A status light on a robot's head shines through a narrow window, and this part fills that window.
- The window is 244.4 mm long and 12.2 high. Datum: its lower edge, on the outer face.
- Below it is the edge of a plastic cover, 2.5 mm thick, with free room behind. Above and at the ends is a separate rail that is fitted and removed on its own, so the part must hold on the cover alone.
- Blue LEDs sit on a 236 mm long board about 23 mm behind the outer face. They should read as one even bar, not as dots.
- It should end near flush with the outer face.
- Parcels and hands brush past it. Indoor use up to 40 °C.
- Make 1,600 a year.

The window is straight and the same all along, so one profile, sawn to 244 mm, fills it. An extrusion die costs much less than a mould, and there is no draft or gate mark. Blue opal polycarbonate spreads the light of the separate LEDs into a bar and survives knocks.

The section is a step. The front part is 11.8 mm high and 2.8 thick. It fills the window with 0.2 mm to spare above and below and stands 0.3 mm proud of the outer face. Behind it a 2 mm lip reaches 7 mm down behind the cover's edge. That gives a bonding strip of 7 x 244 mm on the cover, and nothing touches the rail, which can still be taken off.

The lip also means that a push from outside is carried by the bond, so the cover's inner face has to be clean when it is glued.

The model, in FreeCAD:

```python
"""Head lens. X runs along the window from its middle, Y up and Z outward; the window's lower edge on the outer face is at Y = 58, Z = 30."""

import FreeCAD as App
import Part
from FreeCAD import Vector

END_DEPTH = 30
HEAD_WALL = 2.5
DIP_Y = 58
LENS_L, LENS_H = 244, 12


LENS_SECTION = [(DIP_Y + y, END_DEPTH - HEAD_WALL + z) for y, z in ((-7, -2), (3, -2), (3, 0), (LENS_H, 0), (LENS_H, 2.8), (0.2, 2.8), (0.2, 0), (-7, 0))]

points = [Vector(-LENS_L / 2, y, z) for y, z in LENS_SECTION]
section = Part.Face(Part.makePolygon(points + points[:1]))

result = section.extrude(Vector(LENS_L, 0, 0))
Part.show(result)
```
